In a strain-wave reducer this piece bends the flexible ball bearing into its oval, directly on the motor's shaft. Heights are from the bearing's rear face, forward positive. The bearing's inner race has a 35.56 mm bore, is 7.2 mm wide and 1.3 mm thick, and must be lifted by 0.25 mm a side, true to the shaft within 0.01 mm. Its loose ball cage, 39 mm bore, can slip out forward from 7.1 mm. The shaft is 7.992 mm, ends at 18.2 mm, and has two sunk flats at 11.1 mm, 90° apart, 0.5 mm deep and 4 mm long. Behind, at -6.3 mm, stands the ring of the motor's bearing, 10 x 15.1 mm, reached through a 14 mm hole. Loads are 0.83 N m and 85 N of thrust either way, in grease. A fitter must be able to take it off with hand tools. 3,000 are built a year.

Rearward thrust needs a solid stop and forward thrust a lock. A boss 13 mm across and 6.3 mm long passes through the motor's hole and bears on the bearing ring. In front, a 17 mm hub carries two M3 set screws that press on the flats: 830 N each at 0.5 N m holds 250 N by friction, against 85 N.

The piece is turned from C45, which expands like the race, so the fit stays the same when warm. The oval is then milled from the finished 8 H6 bore, which ties it to the shaft. It is made of four arcs, 36.08 mm over the long axis and 35.08 mm over the short one. That includes 0.015 mm of interference, about 500 N of grip on the race.

A flange, 40.6 mm across and 0.8 mm thick, stops the race and laps 0.8 mm over the cage's bore, so the cage can't walk out. The screws' 2 mm flat ends resist turning with 2 × 830 N × 1 mm = 1.7 N m.

The model, in CadQuery:

```python
"""Wave generator cam."""

import math
import cadquery as cq

EDGE = 0.3  # edge break
FRONT_SEAT = 0.5  # from the motor's mounting face back to the motor's bearing
CUP_L = 13
FLEX_BORE = 35.56
FLEX_W = 7.2
OVAL = 0.25  # lift a side
CAM_TIGHT = 0.015
CAM_FLANGE_D = 40.6
CAM_FLANGE_T = 0.8
HUB_D = 17
HUB_L = 6.2
CAM_BOSS_D = 13  # bears on the front bearing's inner ring
SHAFT_D = 8
CAM_Z = CUP_L - FLEX_W
CAM_BOSS_L = CAM_Z + FRONT_SEAT
SET_Z = FLEX_W + CAM_FLANGE_T + HUB_L / 2  # from the flexible bearing's rear face


def polar(radius, degrees):
    return (radius * math.cos(math.radians(degrees)), radius * math.sin(math.radians(degrees)))


def revolved(points):
    """A closed outline of (radius, z), revolved about z."""
    return cq.Workplane("XZ").polyline(points).close().revolve(360, (0, 0, 0), (0, 1, 0))


def bore_section(outline):
    """What lies between the axis and an outline of (radius, z)."""
    return [(0, outline[0][1]), *outline, (0, outline[-1][1])]


OVAL_SHIFT = 2 * OVAL / (2 - math.sqrt(2))  # the oval is four arcs; their centres stand so far off the axis


def oval_arcs(d):
    """Centre, radius and middle angle of each quarter of the oval with this mean diameter; its long axis is y."""
    flat, sharp = d / 2 - OVAL + OVAL_SHIFT, d / 2 + OVAL - OVAL_SHIFT
    return [(polar(OVAL_SHIFT if a % 180 else -OVAL_SHIFT, a), sharp if a % 180 else flat, a) for a in (0, 90, 180, 270)]


def oval(d):
    def on_arc(centre, radius, degrees):
        x, y = polar(radius, degrees)
        return (centre[0] + x, centre[1] + y)

    arcs = oval_arcs(d)
    centre, radius, a = arcs[0]
    plan = cq.Workplane("XY").moveTo(*on_arc(centre, radius, a - 45))
    for centre, radius, a in arcs:
        plan = plan.threePointArc(on_arc(centre, radius, a), on_arc(centre, radius, a + 45))
    return plan.close()


hub, boss, flange, bore = HUB_D / 2, CAM_BOSS_D / 2, CAM_FLANGE_D / 2, SHAFT_D / 2
face = FLEX_W + CAM_FLANGE_T
top = face + HUB_L

cam = oval(FLEX_BORE + CAM_TIGHT).extrude(FLEX_W).faces("<Z").edges().chamfer(EDGE)
cam = cam.union(revolved([(0, FLEX_W), (flange, FLEX_W), (flange, face - EDGE), (flange - EDGE, face), (hub, face), (hub, top - EDGE), (hub - EDGE, top), (0, top)]))
cam = cam.union(revolved(bore_section([(boss - EDGE, -CAM_BOSS_L), (boss, EDGE - CAM_BOSS_L), (boss, 0)])))
cam = cam.cut(revolved(bore_section([(bore + EDGE, -CAM_BOSS_L), (bore, EDGE - CAM_BOSS_L), (bore, top - EDGE), (bore + EDGE, top)])))
cam = cam.cut(cq.Workplane("YZ", origin=(0, 0, SET_Z)).circle(3 / 2).extrude(HUB_D))
cam = cam.cut(cq.Workplane("XZ", origin=(0, 0, SET_Z)).circle(3 / 2).extrude(-HUB_D))

result = cam
```
